This container holds 473 mL of alkaline polishing slurry (pH 8.5 to 10.5, up to 1.3 g/mL, 5 to 35 °C) with at least 5% air above it; the user squeezes it by hand with up to 50 N, and it must spring back and show its level. Measured down from the rim, its neck is an SPI 24-410 finish: thread 23.47 to 23.88 mm over the crests, 21.34 to 21.74 mm at the root, pitch 3.175 mm, bore at least 13.11 mm, shoulder at 16.03 to 16.79 mm. A screw cap presses a soft ring, 24.2 mm outside and 16 mm inside, on the rim with up to 420 N, and its skirt ends 15.4 mm below the rim. A label 178 × 76 mm wraps the wall without overlapping. The bottle must fit a pocket 70 mm square, stand no more than 219 mm high and weigh under 38 g; 200,000 a year.

The bottle must flex in the hand yet carry 420 N at its rim, so the wall changes along its height. Unpigmented HDPE resists the alkali, springs back and lets the level show. Extrusion blow moulding makes the hollow body, and a blow pin sizes the neck.

- Body: 62 mm across and 198 mm high, about 507 mL to the brim. It leaves 4 mm a side in the pocket, and its 195 mm girth leaves a gap between the label's ends.
- Wall: 0.8 mm, for about 32 g.
- Neck: a straight 17.5 mm bore leaves a solid 2 mm wall under the rim and behind the thread. The land of 122 mm² carries 420 / 122 ≈ 3.4 MPa. Below the thread the wall drops to 1.1 mm.
- Shoulder: 16°, so slurry drains to the neck.
- Base: stands on a ring 48 mm across, with the middle raised 3 mm to keep the pinch weld off the bench.

The model, in FreeCAD:

```python
"""Bottle, upright: z = 0 at the ring it stands on, the rim at z = BODY_H."""

import math
import FreeCAD as App
import Part
from FreeCAD import Vector

BODY_D, BODY_H = 62, 198
HEEL_R, SHOULDER_R, SHOULDER_SLOPE = 7, 4, 16
WALL = 0.8
STAND_D, PUSH_UP_D, PUSH_UP, BASE_R = 44, 20, 3, 6  # lifts the pinch weld off the bench
NECK_T = 23.7
NECK_E = 21.5
NECK_H = 16.4
NECK_S = 1.2
THREAD_L, FLANK, NECK_R = 10, 0.6, 1.5
NECK_I = 17.5  # straight bore, sized by the blow pin: a solid wall of 2 under the land and the thread
ROOT_WALL = 1.1  # below the thread, where the cap's clamping force ends, the wall is blown free
THREAD_TOP = BODY_H - NECK_S - FLANK
THREAD_END = THREAD_TOP - THREAD_L


def rounded_face(corners):
    """A face in the XZ plane from ((x, z), radius) corners; radius 0 leaves a corner sharp."""
    points = [Vector(x, 0, z) for (x, z), _ in corners]
    edges = []
    first = last = points[0]  # the first corner is sharp
    for i in range(1, len(points)):
        p, r = points[i], corners[i][1]
        if r == 0:
            edges.append(Part.makeLine(last, p))
            last = p
            continue
        u = (points[i - 1] - p).normalize()
        v = (points[(i + 1) % len(points)] - p).normalize()
        half = u.getAngle(v) / 2
        start = p + u * (r / math.tan(half))
        end = p + v * (r / math.tan(half))
        middle = p + (u + v).normalize() * (r / math.sin(half) - r)
        edges.append(Part.makeLine(last, start))
        edges.append(Part.Arc(start, middle, end).toShape())
        last = end
    edges.append(Part.makeLine(last, first))
    return Part.Face(Part.Wire(edges))


def bottle_form(inside=False):
    """The bottle as a solid, or the room inside it."""
    wall, root_wall = (WALL, ROOT_WALL) if inside else (0, 0)
    r, neck, crest = BODY_D / 2 - wall, NECK_E / 2 - root_wall, NECK_T / 2
    slope = math.radians(SHOULDER_SLOPE)
    push_up, stand, heel = (PUSH_UP_D / 2, PUSH_UP + wall), (STAND_D / 2, wall), (r, wall)
    shoulder, root = [(x, BODY_H - NECK_H - (x - NECK_E / 2) * math.tan(slope) - t / math.cos(slope))
                      for x, t in ((r, wall), (neck, root_wall))]
    if inside:
        mouth = [(NECK_I / 2, THREAD_END + FLANK), (NECK_I / 2, BODY_H)]
    else:  # the thread as a plain band at its crests
        mouth = [(crest, THREAD_END), (crest, THREAD_TOP), (neck, THREAD_TOP + FLANK), (neck, BODY_H)]
    section = rounded_face([
        ((0, PUSH_UP + wall), 0),
        (push_up, BASE_R + wall),
        (stand, BASE_R - wall),
        (heel, HEEL_R - wall),
        (shoulder, SHOULDER_R - wall),
        (root, NECK_R + root_wall),
        ((neck, THREAD_END - FLANK), 0),
        *[(point, 0) for point in mouth],
        ((0, BODY_H), 0),
    ])
    return section.revolve(Vector(0, 0, 0), Vector(0, 0, 1), 360)


bottle = bottle_form().cut(bottle_form(inside=True))

result = bottle
Part.show(result)
```
